- Closes the lower right side of a robot figure's torso, behind a cloth jacket, and keeps hands and steam away from the 220 V leads inside. The torso is vented through its back sheet.
- Datum: middle of the torso's foot on that side; y back, z up.
- Front and back sheets: inner faces at y ±87.5.
- Above: a 10 mm steel shoulder plate whose lower edge is at z 310 and whose outer face lies in the plane of the finished side.
- Below: the top sheet of the robot's base, at z 0, on which the torso's foot stands too.
- Behind: two steel angle posts, their outer faces 1.5 mm inside the plane of the finished side, with M4 threads at y ±69.5, z 60 and 280. The posts are welded into a frame, which is painted and earthed, so the threads may be off by some tenths.
- No load beyond a hand's push. It must come off for work on the wiring.
- 300 a year.

Nothing here needs depth or folds: the posts behind it give the stiffness, and the jacket hides it. A flat rectangle of 1.5 mm 304 is enough, laser-cut. Stainless needs no paint in the steam.

It measures 174 x 309.5 mm. That leaves 0.5 mm to the front sheet, the back sheet and the shoulder plate, so it drops into place without filing and the side stays closed to fingers. It doesn't keep steam away as the brief asks: some seeps through the seams, and more comes in by the vents in the back. Sealing this panel wouldn't stop that, so the leads must have sheaths that stand damp.

Four M4 screws hold it. Their holes are 5.2 mm, which takes up the scatter of threads in a welded frame and still leaves a button head, 7.6 mm wide, enough to bear on. Undoing four screws opens the wiring without touching the shoulder plate, which carries load.

The panel has no earth screw of its own, and paint on the posts insulates it. Only its four screws can earth it: their heads bear on its bare stainless, and their threads must meet bare steel in the posts. The frame's designer is therefore asked to mask the four M4 threads behind this panel, at y ±69.5, z 60 and 280, when the frame is painted. The earth test of each finished machine includes this panel, measured to the earth pin of the mains plug with all four screws tight.

The wiring's designer is asked for rubber sheaths on the 220 V leads, against the damp. The model below draws only the panel.

The part in build123d (millimetres):

```python
"""Right flank, drawn lying flat: x runs to the back, y up from the foot, and z into the torso from the outer face. Ends under the shoulder plate."""

from build123d import *

SKIN = 1.5
WIDE = {4: 5.2, 5: 6.2}  # clearance holes that meet the threads of a welded frame
SEAM = 0.5  # between a panel and the skin round it
RAIL_HOLE = 18  # line of the holes in an angle, from its heel
TORSO_D = 178
CORE_D = TORSO_D - 2 * SKIN
SKIN_SCREWS = (60, 280)
SHOULDER_Z = 310
CEN = Align.CENTER
MIN = Align.MIN
BOTH = (-1, 1)


def holes(points, d, plane=Plane.XY, depth=60):
    """Through holes, square to the plane and reaching that far to each side of it."""
    with Locations(*[plane.location * Pos(*p) for p in points]):
        Cylinder(d / 2, 2 * depth, mode=Mode.SUBTRACT)


FLANK_HOLES = [(side * (CORE_D / 2 - RAIL_HOLE), z) for side in BOTH for z in SKIN_SCREWS]

with BuildPart() as part:
    Box(CORE_D - 2 * SEAM, SHOULDER_Z - SEAM, SKIN, align=(CEN, MIN, MIN))
    holes(FLANK_HOLES, WIDE[4])  # the screws also earth the panel, in threads masked from the frame's paint

result = part.part
```
